Inside a vacuum valve, a shaft that turns 125° has to move a carriage 245.3 mm in a straight line through a crank bolt in a cross slot; this part joins shaft and bolt, 600 a year. It turns from 260° to 135°, measured from the slot's direction, sits on a 16.96 mm square at heights 12 to 19 mm above the valve's middle plane with a 3 mm cross pin at 15.5 mm, and holds the bolt's M10 x 1 thread from below. The slot bears on the bolt's roller at heights −3.7 to 4.9 mm. A wall lies above it at 21 mm and, with the valve open, a ring below it at 10.8 mm, toward which vacuum and play may lower the arm by an estimated 2 mm; the stalled drive gives 91 Nm, the space is baked at 150 °C, and with the valve open the bolt must be released through a service opening at 90°.

The travel fixes the arm: 245.3/(sin 135° − sin 260°) = 145 mm from shaft to bolt.

Height is scarce, so the lever is a flat plate of 17-4PH stainless steel, 7 mm thick, which passes 2 mm under the wall. It is cut from plate, aged to H1150, and only then milled, broached and ground: ageing shrinks it by about 0.1%, or 0.15 mm between shaft and bolt, and leaves it soft enough to broach. The arm tapers from a 40 mm hub to 24 mm at the bolt, as bending from the shaft's torque falls toward the tip.

In 304 the arm would be too weak for a stall just short of shut. There 91 Nm puts 91/(0.145 × cos 80°) = 3600 N on the bolt, nearly all of it along the arm and at least 11 mm below the middle of the plate. This bends the plate on the flat with 40 Nm: about 220 MPa where it is 6 mm thick and 30 mm wide, and about 275 MPa with the pull or push and the torque's own bending, against a yield point of about 205 MPa. 17-4PH, aged to H1150, yields at about 725 MPa, 2.6 times the stress. It is no stiffer, though: if the carriage sticks as the valve starts to open, the 40 Nm bend the arm's end up by about 3 mm, 1 mm more than there is under the wall. The arm then leans on the wall with some 130 N, no more than the air outside puts on 13 cm² of it, and may leave a mark there; the shape can stay.

The underside is relieved by up to 1 mm from 34 to 95 mm along the arm. Without this there would be 1.2 mm over the ring, less than the arm may sink. With it an estimated 0.2 mm remains at worst, to be tested.

The hub has a broached 17 mm square, 0.04 mm over the shaft's, and a cross hole for the pin. At the other end a 1 mm slit runs from the bolt's thread to the tip. An M4 screw across it clamps the thread, and with the valve open its head faces the service opening at 45°.

The model, in build123d:

```python
"""Lever, of 17-4PH aged to H1150 before finishing. A screw across its slit end locks the crank bolt's thread. With the valve open, the screw's socket faces the service opening at 45 degrees.
x runs from the shaft's axis to the bolt; z counts from the underside, 12 mm above the valve's middle plane."""

from build123d import *

LEVER_L = 145
LEVER_T = 7
LEVER_HUB, LEVER_TIP, LEVER_END, LEVER_SQUARE = 40, 24, LEVER_L + 14, 17
RING_ROOM_X, RING_ROOM_L, RING_ROOM_DEPTH, RING_ROOM_R = 32, 65, 1, 5  # clears the ring below when vacuum and play lower the arm
PINCH_X, PINCH_SLIT, PINCH_HOLE = LEVER_L + 8.5, 1, 4.5
CRANK_THREAD = 10
UP = (Align.CENTER, Align.CENTER, Align.MIN)
PINCH = Location((PINCH_X, -LEVER_TIP / 2, LEVER_T / 2), (90, 0, 0))


def lever_outline():
    with BuildSketch(mode=Mode.PRIVATE) as lever:
        with BuildLine():
            CenterArc((0, 0), LEVER_HUB / 2, 90, 180)
            mirror(Polyline((0, LEVER_HUB / 2), (LEVER_HUB / 4, LEVER_HUB / 2), (LEVER_L, LEVER_TIP / 2), (LEVER_END, LEVER_TIP / 2), (LEVER_END, 0)), Plane.XZ)
        make_face()
        fillet([v for v in lever.vertices() if v.X > PINCH_X and abs(v.Y) > 1], 2)
    return lever.sketch


with BuildPart() as lever:
    extrude(lever_outline(), amount=LEVER_T, dir=(0, 0, 1))
    with BuildSketch(Plane.XZ), Locations((RING_ROOM_X, RING_ROOM_DEPTH)):
        RectangleRounded(RING_ROOM_L, 3 * RING_ROOM_R, RING_ROOM_R, align=(Align.MIN, Align.MAX))
    extrude(amount=LEVER_HUB, both=True, mode=Mode.SUBTRACT)
    Box(LEVER_SQUARE, LEVER_SQUARE, LEVER_T, align=UP, mode=Mode.SUBTRACT)
    with Locations((LEVER_L, 0)):
        Hole(CRANK_THREAD / 2)
        Box(LEVER_TIP, PINCH_SLIT, LEVER_T, align=(Align.MIN, Align.CENTER, Align.MIN), mode=Mode.SUBTRACT)
    with Locations(PINCH):
        CounterBoreHole(2, PINCH_HOLE / 2, LEVER_TIP / 2)
    with Locations(Location((0, 0, LEVER_T / 2), (90, 0, 0))):
        Hole(1.5)

result = lever.part
```
